Eight spring contacts in an RJ45 jack need a carrier that spaces them at 1.02 mm and hangs under a circuit board. Depths are measured down from the board's underside, y back from the jack's face. The contacts are 0.45 mm wide and 0.38 thick, with 0.6 wide spurs at y 6.2; forward of y 5.7 they widen, to 0.65 at the loops. Their tails rise into the board at y 7.6 and 9.4 alternately, and their upper legs run forward with undersides 0.7 deep. They loop round at y 1.8, and their free tips come back to y 11.8, resting 6.04 deep. Plugs lift the tips; telephone plugs lift the outer two further. The 0.8 mm board offers 1.15 mm holes at x ±4.55, y 4.5, and is wave soldered on top with the carrier in place. The housing leaves y 1.5 to 12.4 and 11.5 mm of width, with shelves 2.15 deep outside x ±4.1. Behind the port, at y 10.7 to 12.4, the room is 10.6 wide and 7.35 deep. V-0 material; 2,000,000 a year.

Thin ribs between contacts and a V-0 rating suit moulded polycarbonate. The body is 2.12 mm thick, which leaves 0.03 mm over the housing's shelves. Its front is open between two cheeks, so the contacts' loops can pass.

Grooves 0.5 mm wide and 0.7 mm deep take the upper legs; the 0.6 mm spurs bite their sides. At the rear a comb hangs down with slots 0.55 mm wide, leaving ribs of 0.47 mm. Each slot's floor is where a tip rests. The inner slots are 1.95 mm high, the outer two 2.8 mm for telephone plugs. A slide forms them, and both slots and grooves are shallow so that the ribs fill.

Two six-sided pegs, 1.3 mm over their corners, crush into the 1.15 mm holes and need no other fastening. They are 0.7 mm long, so they end 0.1 mm below the board's top and stay out of the solder wave.

The part in FreeCAD (millimetres):

```python
"""Contact holder. Its top, z = 0, lies against the board; its cheeks lie on the housing's shelves.

BOARD_Z, SHELF_Z and COMB_Z are heights above the underside of the jack's nose."""

import FreeCAD as App
import Part
from FreeCAD import Vector
from math import cos, radians, sin, tan

DRAFT = 0.5
FIT, PLAY, ROOM = 0.03, 0.1, 0.2  # a side, at faces that seat, that guide and that only pass
OVERLAP = 0.5
CORNER_R = 0.5
PORT_DEPTH = 10.8
PITCH = 1.02
CONTACT_X = [(k - 3.5) * PITCH for k in range(8)]
FRONT_WALL, BACK_Y = 1.5, 12.4
TONGUE_W = 11.3
BOARD_Z = 13.65
BOARD_T = 0.8
SHELF_X, SHELF_Z = 4.1, 11.5  # ceiling of the port, under the holder
STRIP_T = 0.38
SLOPE = 21
GROOVE_DEPTH = 0.7
LEG_L = 9.8
SHORT_Y = 7.6
LONG_Y = 9.4
BRIDGE_Y = 5.7
TAIL_Y = [SHORT_Y, LONG_Y] * 4
BEND_R = 2 * STRIP_T
LOOP_DROP = GROOVE_DEPTH + BEND_R
TIP_DROP = LOOP_DROP + (BEND_R + STRIP_T) * cos(radians(SLOPE)) + LEG_L * sin(radians(SLOPE))
HOLDER_T = BOARD_Z - SHELF_Z - FIT
TONGUE_Y = FRONT_WALL + ROOM
GROOVE_W = 0.5
COMB_W, COMB_Z, COMB_SLOT_W = 10.2, 6.4, 0.55  # each tip lies 0.8 deep in its slot
COMB_SLOT_H = [2.8, *[1.95] * 6, 2.8]  # a telephone plug lifts the outer two further
PEG_D = 1.3
PEG_X = 4.55
PEG_Y = 4.5
PEG_LEAD = 0.2
PEG_SPOTS = [(-PEG_X, PEG_Y), (PEG_X, PEG_Y)]


def mirrored(half):
    """A closed outline from its right half."""
    return half + [(-u, v) for u, v in reversed(half)]


def prism(outline, height):
    """A closed outline at z = 0, extruded along z."""
    points = [Vector(x, y, 0) for x, y in outline]
    return Part.Face(Part.makePolygon(points + points[:1])).extrude(Vector(0, 0, height))


def edges_at(shape, y, z):
    """The edges whose middle lies at this y and z."""
    middles = [(edge, edge.CenterOfMass) for edge in shape.Edges]
    return [edge for edge, m in middles if abs(m.y - y) < 1e-4 and abs(m.z - z) < 1e-4]


half, back = TONGUE_W / 2, BACK_Y - PLAY
holder = prism(
    mirrored([(SHELF_X, BRIDGE_Y), (SHELF_X, TONGUE_Y), (half, TONGUE_Y), (half, back)]), -HOLDER_T
)
holder = holder.makeFillet(CORNER_R, edges_at(holder, TONGUE_Y, -HOLDER_T / 2))
# The chamfer runs on round the corners and along the sides
holder = holder.makeChamfer(PEG_LEAD, edges_at(holder, TONGUE_Y, -HOLDER_T))

# Comb: each contact's tip rests on the floor of its own slot
comb_drop = BOARD_Z - COMB_Z
inset = (comb_drop - HOLDER_T) * tan(radians(DRAFT))
# The wedge narrows along its y, which is then turned to point down
comb = Part.makeWedge(
    -COMB_W / 2, HOLDER_T, PORT_DEPTH, PORT_DEPTH + inset, -COMB_W / 2 + inset,
    COMB_W / 2, comb_drop, back, back - inset, COMB_W / 2 - inset,
)
comb.rotate(Vector(0, 0, 0), Vector(1, 0, 0), -90)
holder = holder.fuse(comb)
for x, height in zip(CONTACT_X, COMB_SLOT_H):
    corner = Vector(x - COMB_SLOT_W / 2, PORT_DEPTH, -TIP_DROP)
    holder = holder.cut(Part.makeBox(COMB_SLOT_W, back - PORT_DEPTH, height, corner))

# Grooves for the upper legs
for x, y in zip(CONTACT_X, TAIL_Y):
    corner = Vector(x - GROOVE_W / 2, BRIDGE_Y - OVERLAP + STRIP_T / 2 + PLAY, -GROOVE_DEPTH)
    holder = holder.cut(Part.makeBox(GROOVE_W, y - BRIDGE_Y + OVERLAP, GROOVE_DEPTH, corner))

# Six-sided pegs, whose corners crush in the board's holes; they end short of its solder side
peg_h = BOARD_T - PLAY
hexagon = [(PEG_D / 2 * cos(radians(a)), PEG_D / 2 * sin(radians(a))) for a in range(0, 360, 60)]
peg = prism(hexagon, peg_h)
peg = peg.makeChamfer(PEG_LEAD, [edge for edge in peg.Edges if edge.CenterOfMass.z > 0.9 * peg_h])
pegs = [peg.translated(Vector(x, y, 0)) for x, y in PEG_SPOTS]

result = holder.multiFuse(pegs).removeSplitter()
Part.show(result)
```
